The diaphragm of an air regulator has 0.8 mm of rubber to seal it. This layer, bonded on top of the rubber, has to carry the pressure.

- Datum: upper face of the clamped middle, with the valve fully open.
- Middle: fits round a 12 mm step and is clamped under a 26.4 mm plate, whose lower edge is rounded to 2.4 mm.
- Rim: clamped under a ring of 34 mm inside diameter with a 0.8 mm rounded edge, 2 mm above the datum, in a recess of 40 mm diameter.
- The middle rises 4 mm from the datum and must move freely, without stretching the layer.
- Air at up to 10 bar from below.
- -10 to 60 °C; it must withstand rubber moulding heat.
- 20,000 needed yearly.

The free ring between plate and clamp is (34 - 26.4) / 2 = 3.8 mm wide. Air bulges it upward to a radius of about 1.9 mm, so the tension is 1 MPa x 1.9 = 1.9 N per mm of length. Rubber alone would stretch under that. Woven polyester 0.3 mm thick carries it at 6 MPa and still bends easily.

A flat sheet would have to stretch as the middle moves from 2 mm below the rim to 2 mm above. I therefore give it a standing roll, crowned at 1.9 mm radius and about 3.7 mm above the datum. Both flanks slope, so the cloth draws hot over a simple form and lifts off again. The bends at the foot follow the plate's 2.4 mm and the ring's 0.8 mm edges.

It is cut to a 12.2 mm hole and a 39.6 mm rim, which drop into place without force.

CAD program (build123d, mm):

```python
"""Diaphragm ply."""

from build123d import *

BODY_R = 28
PILOT_EDGE = 0.8
DIAPHRAGM_D = 39.6
DIAPHRAGM_HOLE = 12.2
PLY_T = 0.3
DISH, ROLL_R, ROLL_W, ROLL_APEX, ROLL_BEND = 2, 15, 4.8, 6.3, 1.9
PLATE_T = 1.2
PLATE_BEND = 1.2


def section(*corners):
    """Half section in the XZ plane, from corners (r, z) or (r, z, fillet radius)."""
    with BuildSketch(Plane.XZ) as sketch:
        Polygon(*[corner[:2] for corner in corners], align=None)
        for r, z, radius in (corner for corner in corners if len(corner) == 3):
            fillet(sketch.vertices().sort_by_distance((r, z, 0))[0], radius)
    return sketch.sketch


def diaphragm_layer(start, end, hole=DIAPHRAGM_HOLE / 2, rim=DIAPHRAGM_D / 2):
    """Half section of the diaphragm between two depths under its upper face."""
    above = section((0, 0), (ROLL_R - ROLL_W / 2, 0, PLATE_BEND + PLATE_T), (ROLL_R, ROLL_APEX, ROLL_BEND),
                    (ROLL_R + ROLL_W / 2, DISH, PILOT_EDGE), (BODY_R, DISH), (BODY_R, BODY_R), (0, BODY_R))
    with BuildSketch(Plane.XZ) as layer:
        face = Plane.XZ.to_local_coords(above)
        offset(face, end, mode=Mode.ADD)
        add(offset(face, start, mode=Mode.PRIVATE) if start else face, mode=Mode.SUBTRACT)
        with Locations((hole, 0)):
            Rectangle(rim - hole, BODY_R, align=(Align.MIN, Align.CENTER), mode=Mode.INTERSECT)
    return layer.sketch


# Woven polyester on top carries the pressure; the rubber is vulcanised to its underside
with BuildPart() as ply:
    revolve(diaphragm_layer(0, PLY_T))

result = ply.part
```
